- Sits under the head of an M5 screw on the painted front of rack equipment, keeps the steel head off the paint and covers the side of the head.
- Datum: the face of the equipment's ear, on the screw's axis. The ear's hole is 5.5 mm.
- Screw head: 9.5 mm across and 3.7 high, with its rim 2.3 mm above a flat bearing face. The fillet under the head is 5.2 mm across.
- It may take up no more than 1 mm of the screw's length under the head.
- The next screw can be 12.7 mm away and carries the same part.
- Clamp load 2000 to 3000 N, held for years in a dry room.
- Slipped on by hand. Black.
- Quantity: 5 million a year.

Black PA6 won't scratch paint and needs no finishing, and at this volume an eight-cavity mould pays its way in 625,000 shots a year.

The shape is a shallow cup. Its 0.8 mm floor takes the clamp load, and its wall rises to 3.6 mm, past the head's rim at 3.1. The 9.8 mm pocket clears the head by 0.15 mm all round, and the mouth opens to 10.1. The 5.3 mm hole just passes the fillet under the head. At 11.6 mm across, neighbours stay 1.1 mm apart.

Walls of 0.7 to 0.9 mm match the floor, so the part cools evenly. Draft is 2° outside and 0.5° in the pocket, so it leaves the cavity first and stays on the core. The gate mark is on the outer wall, off both bearing faces.

The weak point is creep: 3000 N on 37 mm² under the head is 80 MPa, so some clamp load will be lost.

The part in CadQuery (millimetres):

```python
"""Cup washer."""

from math import radians, tan
import cadquery as cq

CUP_D, CUP_H, CUP_FLOOR, CUP_DRAFT = 11.6, 3.6, 0.8, 2
POCKET_D, POCKET_DRAFT, POCKET_R = 9.8, 0.5, 0.3
MOUTH_D, MOUTH_H, LEDGE_H = 10.1, 0.6, 0.2
CUP_HOLE_D = 5.3  # ISO 273 fine for M5
CUP_FOOT_D = CUP_D - 2 * CUP_H * tan(radians(CUP_DRAFT))
GATE_D, GATE_Z, GATE_DEPTH = 1.1, 0.8, 0.08

ledge_z, flare = CUP_H - MOUTH_H - LEDGE_H, tan(radians(POCKET_DRAFT))

# Floor, wall and stepped mouth
washer = (
    cq.Workplane("XZ")
    .polyline([
        (CUP_HOLE_D / 2, 0),
        (CUP_FOOT_D / 2, 0),
        (CUP_D / 2, CUP_H),
        (MOUTH_D / 2, CUP_H),
        (MOUTH_D / 2 - MOUTH_H * flare, CUP_H - MOUTH_H),
        (POCKET_D / 2 + (ledge_z - CUP_FLOOR) * flare, ledge_z),
        (POCKET_D / 2, CUP_FLOOR),
        (CUP_HOLE_D / 2, CUP_FLOOR),
    ])
    .close()
    .revolve(360, (0, 0, 0), (0, 1, 0))
    # Pocket corner: the smallest circle after the hole's
    .edges("%CIRCLE")
    .edges(cq.selectors.RadiusNthSelector(1))
    .fillet(POCKET_R)
)

# Gate mark
gate = (
    cq.Workplane("YZ")
    .workplane(offset=CUP_FOOT_D / 2 - GATE_DEPTH)
    .center(0, GATE_Z)
    .circle(GATE_D / 2)
    .extrude(CUP_FLOOR)
)

result = washer.cut(gate)
```
